A band saw's upper wheel turns behind a sheet-steel door. The user reads the blade-tension pointer through a window in that door.

- The pointer and its scale stand about 70 mm behind the door's outer face and must be seen clearly.
- The opening is 80 x 62 mm with 11 mm corner radii, in sheet 1.5 mm thick. A hinge ends 8 mm to the left of it.
- The window goes in from the front, after the door has been painted.
- The wheel's rim turns 24 mm behind the sheet's rear face.
- It must hold back sawdust and thrown chips, and neither shatter nor drop out when knocked from either side.
- The saw stands in dry, dusty workshops.
- 1,500 windows are needed a year.

The window has to be clear and survive knocks, so it is polycarbonate. At 1,500 a year one injection moulding can include its own catches and needs no screws.

An 85 x 67 mm flange overlaps the opening by 2.5 mm all round and stops the window when it is pushed in from the front. Behind it a 79.6 x 61.6 mm plug fits the opening with 0.2 mm to spare on each side. A barb 12 mm wide at each short end reaches 0.45 mm past the opening's edge and catches 0.25 mm behind the sheet. The barbs are undercut, so the mould needs slides.

The plug is hollow. That leaves a 1.5 mm pane and a skirt of 1.1 to 1.5 mm, which is close enough to the pane's thickness to cool evenly. The skirt ends 12 mm behind the sheet, about 12 mm short of the wheel.

The skirt is so deep because the barbs must spring in as they pass the sheet. Their crests stand only 1.75 mm behind the pane, and to press them in by 0.45 mm on a plain skirt 1.3 mm thick would strain it by about 1.5 x 1.3 x 0.45 / 1.75² = 29%; polycarbonate bears about 4% once. So 1 mm slits at both sides and toward the flange free each barb, which stands at the front end of a tongue 12 mm wide and 8 mm long, rooted toward the skirt's rear. The tongue is at most 1.5 mm thick, and its strain is about 1.5 x 1.5 x 0.45 / 8² = 1.6%. The slits end round, so that no crack starts at the tongue's root, and the barbs' slides form them too.

CAD program (FreeCAD, mm):

```python
"""Door window."""

from math import radians, tan

import FreeCAD as App
import Part
from FreeCAD import Vector

DRAFT = 1
BARB_W = 12
SNAP_PLAY = 0.25
SKIRT_DEEP = 12  # behind the sheet
TONGUE_L = 8  # lets a barb spring in by 0.45 at about 1.6% strain
SLIT_W = 1
DOOR_T = 1.5
WINDOW = (80, 62, 11)


def centred(w, h, r, z):
    """A closed wire around a centred rectangle with rounded corners, at height z."""
    x, y = w / 2, h / 2
    return Part.Wire([
        Part.makeLine(Vector(r - x, -y, z), Vector(x - r, -y, z)),
        Part.makeCircle(r, Vector(x - r, r - y, z), Vector(0, 0, 1), 270, 360),
        Part.makeLine(Vector(x, r - y, z), Vector(x, y - r, z)),
        Part.makeCircle(r, Vector(x - r, y - r, z), Vector(0, 0, 1), 0, 90),
        Part.makeLine(Vector(x - r, y, z), Vector(r - x, y, z)),
        Part.makeCircle(r, Vector(r - x, y - r, z), Vector(0, 0, 1), 90, 180),
        Part.makeLine(Vector(-x, y - r, z), Vector(-x, r - y, z)),
        Part.makeCircle(r, Vector(r - x, r - y, z), Vector(0, 0, 1), 180, 270),
    ])


def tapered(w, h, r, a, b, draft=DRAFT):
    """A prism that has its corners at a and narrows toward b."""
    d = abs(b - a) * tan(radians(draft))
    return Part.makeLoft([centred(w, h, r, a), centred(w - 2 * d, h - 2 * d, r - d, b)], True, True)


def fillet_top(shape, radius, z):
    """Rounds the edges that lie at the top height z."""
    return shape.makeFillet(radius, [e for e in shape.Edges if abs(e.CenterOfMass.z - z) < 1e-4])


def slits(w, catch):
    """Cutter that frees both barbs' tongues at their sides and front; the slits end round at the root."""
    near, far, end = BARB_W / 2, BARB_W / 2 + SLIT_W, catch - TONGUE_L + SLIT_W / 2
    corners = [(near, end), (far, end), (far, catch + SLIT_W), (-far, catch + SLIT_W),
               (-far, end), (-near, end), (-near, catch), (near, catch)]
    points = [Vector(-w / 2 - 1, y, z) for y, z in corners]
    edges = [Part.makeLine(p, q) for p, q in zip(points, points[1:] + points[:1])]
    for k in (0, 4):
        middle = (points[k] + points[k + 1]) * 0.5 - Vector(0, 0, SLIT_W / 2)
        edges[k] = Part.Arc(points[k], middle, points[k + 1]).toShape()
    return Part.Face(Part.Wire(edges)).extrude(Vector(w + 2, 0, 0))


def make_window(w, h, r, sheet):
    low, foot, catch = -sheet - SKIRT_DEEP, -sheet - 3, -sheet - SNAP_PLAY
    plate = Part.Face(centred(w + 5, h + 5, r + 2.5, 0)).extrude(Vector(0, 0, 1.5))
    plate = fillet_top(plate, 0.8, 1.5)
    parts = [tapered(w - 0.4, h - 0.4, r, 0, low)]
    for i in (-1, 1):
        corners = [(i * (w / 2 - 0.4), catch), (i * (w / 2 + 0.45), catch), (i * (w / 2 - 0.4), foot)]
        points = [Vector(x, -BARB_W / 2, z) for x, z in corners]
        barb = Part.Face(Part.makePolygon(points + points[:1]))
        parts.append(barb.extrude(Vector(0, BARB_W, 0)))
    body = plate.multiFuse(parts).removeSplitter()
    pocket = fillet_top(tapered(w - 3, h - 3, r - 1.3, low, 0), 0.5, 0)
    return body.cut(pocket).cut(slits(w, catch)).removeSplitter()


result = make_window(*WINDOW, DOOR_T)
Part.show(result)
```
